This part carries one folding rotor arm on a drone's hub; 600 a year, used outdoors. Radii run from the hub's axis, heights from the lower hub plate's top.

- Two plates, 50 mm apart, end at radius 131. Both have 3.4 mm holes at radii 115 and 126, 15 mm either side; the lower also has 3.02 mm reamed holes at 120.5.
- The arm's 37 mm flange seats at radius 163.4, height 29, on an axis rising 8°. A ring threaded M39 x 1.5 holds it, reaching 11 mm back.
- The arm's 12 mm lug folds 74° down on a 6 mm pin, 21 mm behind that seat and 20 below the axis. Its toe then stands 8.8 mm behind the pin.
- Beside the lug sit brake bushes: flanges 17.4 mm square, 1.5 thick; spigots 10 mm. Springs 12.5 mm across press them.
- A 10 mm wire sleeve follows the axis.
- The hull's M3 screw enters at radius 142, height 50.

Lift: 130 N, 447 mm beyond the seat.

Lift puts about 64 N m on the plate screws. Over 50 mm that is 1.3 kN a plate, or 320 N on each of four M3 screws, which have at least 5 mm of thread. Two 3 mm dowels in the reamed holes fix the arm's direction, which screws in clearance holes would not.

I mill it from 6061-T6, 40 mm wide, and turn the threaded nose on its 8° axis. A 27 mm bore passes the sleeve. At the thread relief, where the fork's slot also cuts the nose, 60 N m on some 2,100 mm³ gives 29 MPa.

The slot is 15.2 mm wide: lug, two flanges and 0.2 mm of play. Its floor lies 8.8 mm behind the pin, so it keeps the square flanges from turning and also stops the folded arm's toe. Outside the plates the body reaches 5 mm lower to back that stop. Wells of 14 mm take springs and pin head. A side window and a top pocket, with 6.5 mm corners for a stout cutter, save weight.

The part in build123d (millimetres):

```python
"""Hinge bracket. Upright as in the hub; the origin is the middle of the nose's end.

Hub heights count from the lower plate's underside, 2 mm below the brief's datum."""

import math
from build123d import *

AXIS_Z = 8  # where the arms' axes meet
DIHEDRAL = 8
JOINT_ALONG = 165  # where the collar draws the arm's socket onto its bracket
PITCH = {2.5: 0.45, 3: 0.5, 4: 0.7, 5: 0.8}
PLATE_T = 2
PLATE_GAP = 50
EAR_R = 131
FACE_ALONG = 153  # the body's front face, where the nose begins
HULL_SCREW_R = 142
BRACKET_W, BRACKET_BACK_R = 40, 106
BRACKET_SCREW_R, BRACKET_SCREW_Y = (115, 126), 15
DOWEL_SEAT = 2.99
BRACKET_WINDOW = [(109, 7), (129, 7), (133, 46), (109, 46)]
BRACKET_POCKET, POCKET_CORNER = (111, 131, 21), 6.5  # from, to, width
BRACKET_BORE, CHIN_R, CHIN_Z = 27, EAR_R + 0.5, -3  # beyond the plate the bracket reaches down to back the fold's stop
LOCK_THREAD = 39
RELIEF_D = 36.7
RELIEF_W = 2.5
LOCK_LEAD_IN = 1
PIVOT_X = -21
PIVOT_Z = -20
PIN_WELL = (14, 7)
LUG_W = 12
BRAKE_W = 17.4
BRAKE_T = 1.5
BRAKE_SEAT = 10
SLOT_W, SLOT_BACK = LUG_W + 2 * BRAKE_T + 0.2, BRAKE_W / 2 + 0.1
WAY_BEVEL = 0.9
SIN, COS = math.sin(math.radians(DIHEDRAL)), math.cos(math.radians(DIHEDRAL))
DOWN = (Align.CENTER, Align.CENTER, Align.MAX)
BOTH = (1, -1)
X, Y, Z = Vector(1, 0, 0), Vector(0, 1, 0), Vector(0, 0, 1)


def facing(point, way=Z):
    """The place of a screw or hole at point, with its head toward way."""
    return Plane(origin=point, z_dir=way).location


def in_hub(along, up):
    """Radius and hub height of a point given along and above an arm's axis."""
    return along * COS - up * SIN, AXIS_Z + along * SIN + up * COS


JOINT_R, JOINT_Z = in_hub(JOINT_ALONG, 0)
BRACKET_HOLES = [(r, s * BRACKET_SCREW_Y) for r in BRACKET_SCREW_R for s in BOTH]
DOWELS = [(sum(BRACKET_SCREW_R) / 2, s * BRACKET_SCREW_Y) for s in BOTH]


def turned(profile, axis=Axis.Z, mode=Mode.ADD):
    """Revolves corners (radius, place along the axis) about Z or X."""
    corners = [(r, 0, s) if axis == Axis.Z else (s, 0, r) for r, s in profile]
    revolve(Face(Wire.make_polygon(corners)), axis, mode=mode)


def rods(places, d, length, mode=Mode.ADD):
    with Locations(*places):
        Cylinder(d / 2, length, align=DOWN, mode=mode)


def holes(places, d, depth):
    rods(places, d, depth, Mode.SUBTRACT)


def drilled_depth(d, thread):
    return thread + 3 * PITCH[d]


def blind_threads(places, d, thread):
    core, depth = d - PITCH[d], drilled_depth(d, thread)
    holes(places, d, thread)
    holes(places, core, depth)
    with Locations(*[place * Pos(0, 0, -depth) for place in places]):
        Cone(0, core / 2, 0.3 * core, align=DOWN, mode=Mode.SUBTRACT)


def block(x, y, z, mode=Mode.ADD):
    """A box between two values on each axis."""
    with Locations((sum(x) / 2, sum(y) / 2, sum(z) / 2)):
        Box(abs(x[1] - x[0]), abs(y[1] - y[0]), abs(z[1] - z[0]), mode=mode)


def across(width):
    return -width / 2, width / 2


TILTED = Rot(0, -DIHEDRAL, 0)
NOSE_L = JOINT_ALONG - FACE_ALONG
NOSE_PROFILE = [(LOCK_THREAD / 2 - LOCK_LEAD_IN, 0), (LOCK_THREAD / 2, -LOCK_LEAD_IN), (LOCK_THREAD / 2, RELIEF_W - NOSE_L), (RELIEF_D / 2, RELIEF_W - NOSE_L), (RELIEF_D / 2, -NOSE_L)]
BRACKET = Pos(-JOINT_R, 0, -JOINT_Z)  # from hub to bracket coordinates
BRACKET_BOTTOM, BRACKET_TOP, BRACKET_CHIN = PLATE_T - JOINT_Z, PLATE_T + PLATE_GAP - JOINT_Z, CHIN_Z - JOINT_Z
PIN_ENDS = [facing((PIVOT_X, s * BRACKET_W / 2, PIVOT_Z), Y * s) for s in BOTH]
POCKET_DEPTH, HULL_THREAD = 13, 9


def bracket_outline(front):
    """The bracket from the side, up to a face square to the arm at front."""
    with BuildSketch() as outline:
        Polygon((BRACKET_BACK_R - JOINT_R, BRACKET_TOP), (BRACKET_BACK_R - JOINT_R, BRACKET_CHIN), *[((front - z * SIN) / COS, z) for z in (BRACKET_CHIN, BRACKET_TOP)], align=None)
    return outline.sketch


def bracket_window():
    with BuildSketch() as window:
        Polygon(*[(r - JOINT_R, z - JOINT_Z) for r, z in BRACKET_WINDOW], align=None)
        fillet(window.vertices(), POCKET_CORNER)
    return window.sketch


with BuildPart() as nose:
    turned([(0, 0), *NOSE_PROFILE, (0, -NOSE_L)], Axis.X)
with BuildPart() as bracket:
    with BuildSketch(Plane.XZ):
        add(bracket_outline(-NOSE_L))
        add(bracket_window(), mode=Mode.SUBTRACT)
    extrude(amount=BRACKET_W / 2, both=True)
    block((BRACKET_BACK_R - JOINT_R, CHIN_R - JOINT_R), across(BRACKET_W), (BRACKET_CHIN, BRACKET_BOTTOM), Mode.SUBTRACT)
    add(TILTED * nose.part)
    holes([TILTED * facing((0, 0, 0), X)], BRACKET_BORE, 70)
    with Locations(TILTED * facing((0, 0, 0), X)):
        Cone(BRACKET_BORE / 2, BRACKET_BORE / 2 + WAY_BEVEL, WAY_BEVEL, align=DOWN, mode=Mode.SUBTRACT)
    with BuildSketch(Plane.XY.offset(BRACKET_TOP)):
        with Locations((sum(BRACKET_POCKET[:2]) / 2 - JOINT_R, 0)):
            RectangleRounded(BRACKET_POCKET[1] - BRACKET_POCKET[0], BRACKET_POCKET[2], POCKET_CORNER)
    extrude(amount=-POCKET_DEPTH, mode=Mode.SUBTRACT)
    # the fork; its floor keys the brake bushes and stops the folded arm
    with Locations(TILTED * Pos(PIVOT_X - SLOT_BACK, 0, 0)):
        Box(40, SLOT_W, 40, align=(Align.MIN, Align.CENTER, Align.MAX), mode=Mode.SUBTRACT)
    holes([TILTED * PIN_ENDS[0]], BRAKE_SEAT, BRACKET_W)
    holes([TILTED * end for end in PIN_ENDS], *PIN_WELL)
    holes([BRACKET * facing((*at, z), way) for at in BRACKET_HOLES for z, way in ((PLATE_T, -Z), (PLATE_T + PLATE_GAP, Z))], 3, 12)
    holes([BRACKET * facing((*at, PLATE_T), -Z) for at in DOWELS], DOWEL_SEAT, 12)
    blind_threads([BRACKET * Pos(HULL_SCREW_R, 0, PLATE_T + PLATE_GAP)], 3, HULL_THREAD)

result = bracket.part
```
